The energy chain of a long gantry runs in a steel tray beside the rail. Arms on the rail carry the tray, but its first end juts out past the rail, 1250 mm beyond the last arm. Design the support for that end.

Take the tray's end, on its centre line at floor level, as the datum, with y running along under the tray. The tray is 200 mm wide and its underside is 250 mm up. It has one M6 stud pointing down, at x = 75, y = 14 mm. The floor takes M10 anchors, which must be reachable from above with the tray in place.

The support carries about 200 N of tray, chain and leads. The area is dusty, with some sparks. Build 30 a year.

One folded strip does this job: a foot on the floor, an upright, and a ledge under the tray. It is 5 mm S235, laser-cut and bent twice, with no welding.

The foot turns away from the tray, so its two anchor holes lie 60 mm in front of the tray's end, in the open. They are 140 mm apart.

The ledge is 60 mm deep and reaches 30 mm under the tray. One 6.6 mm hole takes the stud.

The strip is as wide as the tray, 200 mm, so both edges of the tray are supported. The load sits at most 57 mm from the upright, which bends it with 200 x 57 = 11,400 N mm. Over 833 mm3 that is 14 MPa. The thickness is there for knocks rather than for the weight.

CAD program (build123d, mm):

```python
"""Tray stand."""

from build123d import *

UP = (0, 0, 1)
DOWN = (0, 0, -1)
RIGHT = (1, 0, 0)
BACK = (0, 1, 0)
CUT = Mode.SUBTRACT


def both(half, middle=0):
    return middle - half, middle + half


def grid(*axes):
    """All points whose x, y and z are the numbers, or among the lists of numbers, given."""
    xs, ys, zs = (v if isinstance(v, (list, tuple)) else [v] for v in axes)
    return [(x, y, z) for x in xs for y in ys for z in zs]


CLEAR = {4: 4.5, 5: 5.5, 6: 6.6, 8: 9, 10: 11, 12: 13.5, 16: 17.5}  # ISO 273 medium
SKIN, SHEET, STRAP = 2, 3, 5  # covers, trays, brackets
BEND_R = {SKIN: 2, SHEET: 3, STRAP: 6}
TRAY_Z = 250
TRAY_W = 200
TRAY_SCREW = (75, 14)
ARM_W = 60
STAND_ANCHORS = grid(both(70), -ARM_W, 0)


def spots(points, out):
    return [Plane(point, z_dir=out).location for point in points]


def bore(d, points, out, depth):
    with Locations(spots(points, out)):
        Cylinder(d / 2, depth, align=(Align.CENTER, Align.CENTER, Align.MAX), mode=CUT)


def across(axis, at):
    """The sketch plane square to an axis; its own axes are the other two, in order."""
    return {"x": Plane.YZ.offset(at), "y": Plane.XZ.offset(-at), "z": Plane.XY.offset(at)}[axis]


def pull(sketch, axis, span, mode=Mode.ADD):
    extrude(across(axis, span[0]) * sketch.sketch, span[1] - span[0], dir={"x": RIGHT, "y": BACK, "z": UP}[axis], mode=mode)


def round_off(sketch, points, radius):
    fillet([sketch.vertices().sort_by_distance((*point, 0))[0] for point in points], radius)


def folded(line, t, axis, span):
    """A bent strip. One face follows the line, and the metal lies to the right of it."""
    face = [Vector(*point) for point in line]
    ways = [(b - a).normalized() for a, b in zip(face, face[1:])]
    rights = [Vector(w.Y, -w.X) for w in ways]
    other = [p + (a + b) * (t / (1 + a.dot(b))) for p, a, b in zip(face, rights[:1] + rights, rights + rights[-1:])]
    with BuildSketch() as section:
        Polygon(*face, *other[::-1], align=None)
        for k in range(1, len(face) - 1):
            inner, outer = (face[k], other[k]) if ways[k - 1].cross(ways[k]).Z > 0 else (other[k], face[k])
            round_off(section, [(inner.X, inner.Y)], BEND_R[t])
            round_off(section, [(outer.X, outer.Y)], BEND_R[t] + t)
    pull(section, axis, span)


half = ARM_W / 2
with BuildPart() as stand:
    folded([(-3 * half, STRAP), (-half, STRAP), (-half, TRAY_Z), (half, TRAY_Z)], STRAP, "x", both(TRAY_W / 2))
    bore(CLEAR[6], [(*TRAY_SCREW, TRAY_Z)], UP, STRAP)
    bore(CLEAR[10], STAND_ANCHORS, DOWN, STRAP)

result = stand.part
```
